- Clamps the fixed toothed ring of a small strain wave gear, and carries the motor above it.
- Datum: the toothed ring's upper face, on the gear's axis, z up.
- Toothed ring: 50 mm outside, 6 mm thick, the upper 3 mm standing clear of the platform. Six M3 screws on a 44 mm circle pass through it into the platform.
- Motor mount above: seats at z = 6.5 and centres by a spigot 35.98 mm across and 4 mm long. Four M4 motor screws on 46 mm, at 45° to the first M3.
- The gear's flexspline, a thin toothed cup 35.4 mm across, is lowered through the middle once this ring is screwed down. Its rim ends at z = 0 and flexes as the gear turns.
- The 34.2 mm wave generator is lowered through the middle with the motor.
- A cap with a bore of 53.8 mm is lowered over it.
- Gear torque 9 N m peak; 100 a year.

Motor and gear must share one axis, so the ring takes its centre from the toothed ring and passes it on. A skirt 2 mm deep fits over the 50 mm outside, and a 36 mm bore receives the mount's spigot. Both are turned in one chucking. The same bore lets the flexspline and the wave generator through, and is eased at its lower end to keep off the flexspline's rim. Skirt and body are 53 mm across, within the cap.

The M3 heads must not stand in the motor mount's way. They sink into counterbores that leave 3.2 mm of aluminium to clamp with. Peak torque pushes sideways with 9/0.022/6 = 68 N at each screw. Friction holds that: at a coefficient of 0.15 each screw must clamp with 68/0.15 = 450 N, and an M3 gives over 2000 N.

The motor's M4 threads go right through the 6.5 mm body, between the counterbores. The wall between thread and counterbore is under 1 mm in places, which I accept because the motor's reaction is small. Aluminium 6061 keeps the moving platform light.

CAD program (FreeCAD, mm):

```python
"""Spline ring. Here z = 0 lies 19.5 mm below the datum, the toothed ring's upper face."""

import math
import FreeCAD as App
import Part
from FreeCAD import Vector

LEAD = 0.5  # lead-in on bores and spigots
CLEAR = {3: 3.4, 4: 4.5, 5: 5.5, 6: 6.6, 8: 9}  # ISO 273
COUNTERBORE = {3: 6, 4: 8, 5: 9, 8: 14}
BOSS_D = 53
SHAFT_HEAD_Z = -5
SPLINE_D = 50
SPLINE_W = 6
SPLINE_PCD = 44
WAVE_SCREWS = 6
CUP_L = 18.5
SPLINE_Z = SHAFT_HEAD_Z + CUP_L
RING_T, RING_BORE, RING_SKIRT, RING_GRIP = 6.5, 36, 2, 3.2  # the ring on the circular spline, which the wave generator passes
RING_Z = SPLINE_Z + SPLINE_W
WRIST_PCD = 46


def sin(angle):
    return math.sin(math.radians(angle))


def cos(angle):
    return math.cos(math.radians(angle))


def turned(x, y, angle):
    return (x * cos(angle) - y * sin(angle), x * sin(angle) + y * cos(angle))


def on_circle(diameter, count, start=0):
    return [turned(diameter / 2, 0, start + 360 * k / count) for k in range(count)]


def bore(shape, points, z, diameter, depth):
    """Cut holes at the points, down from a face at z."""
    return shape.cut([Part.makeCylinder(diameter / 2, depth, Vector(x, y, z - depth)) for x, y in points])


def half_section(*points):
    """A section (radius, z) to revolve about Z."""
    corners = [Vector(radius, 0, z) for radius, z in points]
    return Part.Face(Part.makePolygon(corners + corners[:1]))


WRIST_HOLES = on_circle(WRIST_PCD, 4, 45)
SPLINE_HOLES = on_circle(SPLINE_PCD, WAVE_SCREWS)


def spline_ring_bore():
    """The skirt that centres on the circular spline, and the bore, eased beside the flexspline, as (radius, z)."""
    seat, inner, skirt = SPLINE_D / 2, RING_BORE / 2, RING_Z - RING_SKIRT
    return [(seat + 0.3, skirt), (seat, skirt + 0.3), (seat, RING_Z), (inner + 2 * LEAD, RING_Z), (inner, RING_Z + 2 * LEAD)]


r, inner, skirt, top = BOSS_D / 2, RING_BORE / 2, RING_Z - RING_SKIRT, RING_Z + RING_T
section = half_section(*spline_ring_bore(), (inner, top - 0.3), (inner + 0.3, top), (r, top), (r, skirt))
ring = section.revolve(Vector(0, 0, 0), Vector(0, 0, 1), 360)
ring = bore(ring, SPLINE_HOLES, top, CLEAR[3], RING_T)
ring = bore(ring, SPLINE_HOLES, top, COUNTERBORE[3], RING_T - RING_GRIP)
ring = bore(ring, WRIST_HOLES, top, 4, RING_T)

result = ring
Part.show(result)
```
